Top cover of a warehouse robot that drives under shelves. It closes the body round a lifting plate and over the wheels. Heights are from the floor; x and y from the plate's axis, with the front at -y.

- Plate: 690 diameter, top at 312 when lowered; it rises 62 and turns.
- Four posts with M6 threads, tops at 260.85, at (±142, -408) and (±186, 392).
- End panels fill both ends up to z = 237. Their side edges start at y = ±288 at z = 57 and lean 16° towards the ends.
- The skirt below is 724 wide with its top at 55. Wheels reach x = ±335.
- Nothing may stand above the lowered plate.
- Comes off for service without removing the plate; screw heads must not catch a shelf.
- Takes a 300 N push by hand; dry indoor use.
- 1,500 a year.

This is one shell about 900 × 720 mm. At 1,500 a year an injection mould that big is hard to justify, so I pressure-form it from 8 mm ABS sheet in a hollow tool and rout the edges. The draw about doubles the sheet's area, from 0.6 to 1.2 m², which leaves the 4 mm wall of the model on average.

Forming asks for draft and soft corners: the walls lean 1° and the crease round the top has an 8 mm radius. The top is domed, which stiffens the sheet, and stays at or below 304, under the plate's 312. The opening is 696, 3 mm clear of the plate all round, so the hood lifts off over it.

Each screw sits in a 24 mm pocket with its floor at 265. The head ends about flush there, and the sheet's underside meets the post at about 261. The ends are trimmed at z = 238 and along the 16° cheeks, which leaves a 1 mm seam to the panels. Four round dimples mark the corners. The hand load on the sheet is to be tested.

Alone, the sides would miss that load. Each hangs free from the crease, about 240 high, and its hem is 21 mm from the wheel. As a wide cantilever plate, held firmly at the crease, it would give 0.168 × 240² / D at the hem; with E = 2,200 N/mm² and 4 mm, D is about 13,400 N mm, so that is 0.72 mm per newton. Over the wheel the opening leaves only 8 mm of top to hold the crease, so the side gives more than that. At most about 30 N would press the sheet onto the wheel, against the 300 N asked. So I ask the chassis's designer for a 3 mm steel backing plate behind each side: outer face at x = ±352, from y = -240 to 240, and from the base at z = 31 up to z = 200. The base is open under the wheel, so the backing plate has a foot 100 mm long ahead of the wheel and another behind it, with their middles at y = ±150. They are screwed down, so that it comes off for a wheel change. The hood clears it by 4 mm at the hem and 1.5 mm at z = 200.

Under a push the sheet rests on the backing plate, which stands 14 mm clear of the wheel. With 300 N on its top edge over the wheel, the strip above each foot takes 150 N and bends 150 × 169³ / (3 × 210,000 × 225) = 5 mm. The upper half of the backing plate, as a beam between the strips, adds 300 × 300³ / (48 × 210,000 × 191) = 4 mm. That is 9 of the 14 mm, so the sheet stays off the wheel. Above z = 200 the sheet has no backing, and the test must also show how far the opening's edge gives there towards the lifting plate, 3 mm away.

The model, in build123d:

```python
"""Hood."""

import functools
import math
from build123d import *

HALF_WIDTH = 360
CORNER_R = 202
CORNER_X = HALF_WIDTH - CORNER_R
CORNER_Y = 240
BOW_R = 900
BOW_ANGLE = math.degrees(math.asin(CORNER_X / (BOW_R - CORNER_R)))
BOW_RISE = (BOW_R - CORNER_R) * (1 - math.cos(math.radians(BOW_ANGLE)))
TAIL_Y = CORNER_Y + CORNER_R
WALL_DRAFT = 1
HEIGHT = 312
HOOD_WALL = 4
HEM_Z = 57
BROW_Z = 238
CREASE_R = 8
CHEEK_Y = 287  # where the hood's side ends at its hem
CHEEK_ANGLE = 16
CHEEK_R = 24
CROWN = [(236, 505, 497, 2.6), (254, 450, 464, 2.3), (270, 424, 433, 2.1), (284, 411, 400, 2), (296, 399, 368, 2), (302, 376, 340, 2), (304, 335, 300, 2)]
WELL_D = 696
DIMPLE_X, DIMPLE_Y, DIMPLE_Z, DIMPLE_D = 266, 308, 274, 50
HOOD_SEAT_Z, HOOD_SEAT_D = 265, 24
HOOD_SCREWS = [(-142, -408), (142, -408), (-186, 392), (186, 392)]
POCKET_DRAFT = 15
UP = (Align.CENTER, Align.CENTER, Align.MIN)
SIDES = (1, -1)
QUARTERS = [(1, -1), (-1, -1), (1, 1), (-1, 1)]
CLEAR = {3: 3.4, 4: 4.5, 5: 5.5, 6: 6.6, 8: 9, 10: 11}  # ISO 273, medium


def sin(degrees):
    return math.sin(math.radians(degrees))


def cos(degrees):
    return math.cos(math.radians(degrees))


def tan(degrees):
    return math.tan(math.radians(degrees))


def corners(x, y):
    return [(sx * x, sy * y) for sx, sy in QUARTERS]


def lean(z):
    """How far the walls have leaned in at that height."""
    return (z - HEM_Z) * tan(WALL_DRAFT)


def corner_point(angle, inset, sx=1, sy=-1, z=0):
    """A point of a corner's arc; the angle runs from the end (0) to the side (90)."""
    r = CORNER_R - inset
    return Vector(sx * (CORNER_X + r * sin(angle)), sy * (CORNER_Y + r * cos(angle)), z)


def end_edges(inset, sy, z=0, bowed=True, reach=90):
    """One end of the outline: corner, bow or flat, corner."""
    start = BOW_ANGLE if bowed else 0
    arcs = [Edge.make_three_point_arc(*(corner_point(a, inset, sx, sy, z) for a in (reach, 45, start)[::-sx])) for sx in (-1, 1)]
    a, b = (corner_point(start, inset, sx, sy, z) for sx in (-1, 1))
    middle = Edge.make_three_point_arc(a, (0, sy * (TAIL_Y + BOW_RISE - inset), z), b) if bowed else Edge.make_line(a, b)
    return [arcs[0], middle, arcs[1]]


def outline(inset, z=0):
    """Flat sides, a bowed front and a flat rear."""
    sides = [Edge.make_line(corner_point(90, inset, sx, -1, z), corner_point(90, inset, sx, 1, z)) for sx in SIDES]
    return Wire(end_edges(inset, -1, z) + sides + end_edges(inset, 1, z, bowed=False))


@functools.cache
def walls(inset):
    """All that lies inside the body's leaning walls."""
    return Solid.make_loft([outline(inset + lean(z), z) for z in (0, HEIGHT + 20)], ruled=True)


def crown(inset):
    """All that lies under the hood's top."""
    wires = []
    for k, (z, a, b, n) in enumerate(CROWN):
        below, above = CROWN[max(k - 1, 0)], CROWN[min(k + 1, len(CROWN) - 1)]
        a, b = (half - inset * math.tan(math.atan2(above[0] - below[0], below[i] - above[i]) / 2) for i, half in ((1, a), (2, b)))
        radii = [(t, (abs(cos(t) / a) ** n + abs(sin(t) / b) ** n) ** (-1 / n)) for t in range(90, 450, 15)]
        wires.append(Wire([Edge.make_spline([Vector(r * cos(t), r * sin(t), z - inset) for t, r in radii], periodic=True, parameters=list(range(len(radii) + 1)))]))
    return Solid.make_loft(wires)


def pocket(d, grow):
    """A round, flat-bottomed dent in the hood, its floor at z = 0. Grown, it is the dent's back, where the sheet stays a little thicker."""
    r = d / 2 + 0.87 * grow
    with BuildPart() as dent:
        with Locations((0, 0, -grow)):
            Cone(r, r + 45 * tan(POCKET_DRAFT), 45, align=UP)
        fillet(dent.edges().sort_by(Axis.Z)[0], 7 + 0.92 * grow)
    return dent.part


@functools.cache
def hood_body(inset):
    """The hood as formed, before trimming; with an inset, the room inside it."""
    with BuildPart() as body:
        add(walls(inset))
        with BuildPart(mode=Mode.SUBTRACT):
            with Locations((0, 0, BROW_Z + 2 - inset)):
                Box(1200, 1200, 200, align=UP)
            add(crown(inset), mode=Mode.SUBTRACT)
        top = body.faces().filter_by(GeomType.BSPLINE)[0]
        fillet([e for e in top.edges() if e.bounding_box().max.Z < CROWN[-1][0] - inset - 0.05], CREASE_R - inset)
        with Locations([(x, y, DIMPLE_Z) for x, y in corners(DIMPLE_X, DIMPLE_Y)]):
            add(pocket(DIMPLE_D, inset), mode=Mode.SUBTRACT)
        with Locations([(x, y, HOOD_SEAT_Z) for x, y in HOOD_SCREWS]):
            add(pocket(HOOD_SEAT_D, inset), mode=Mode.SUBTRACT)
    return body.part


def cheek_y(z):
    return CHEEK_Y + (z - HEM_Z) * tan(CHEEK_ANGLE)


@functools.cache
def end_opening(sy, gap=0):
    """What is trimmed from one end of the hood; less a gap, the room of that end's panel."""
    top, shift = BROW_Z - gap, gap / cos(CHEEK_ANGLE)
    with BuildPart() as opening:
        with BuildSketch(Plane.YZ) as side:
            Polygon(*[(sy * y, z) for y, z in ((cheek_y(0) + shift, 0), (520, 0), (520, top), (cheek_y(top) + shift, top))][::sy], align=None)
            fillet(min(side.vertices().group_by(Axis.Y)[-1], key=lambda v: abs(v.X)), CHEEK_R - gap)
        extrude(amount=HALF_WIDTH + 20, both=True)
    return opening.part


with BuildPart() as hood:
    add(hood_body(0))
    split(bisect_by=Plane.XY.offset(HEM_Z))
    add(hood_body(HOOD_WALL), mode=Mode.SUBTRACT)
    for sy in SIDES:
        add(end_opening(sy), mode=Mode.SUBTRACT)
    with Locations((0, 0, BROW_Z)):
        Cylinder(WELL_D / 2, 100, align=UP, mode=Mode.SUBTRACT)
    with Locations([(x, y, HOOD_SEAT_Z) for x, y in HOOD_SCREWS]):
        Cylinder(CLEAR[6] / 2, 4 * HOOD_WALL, mode=Mode.SUBTRACT)

result = hood.part
```
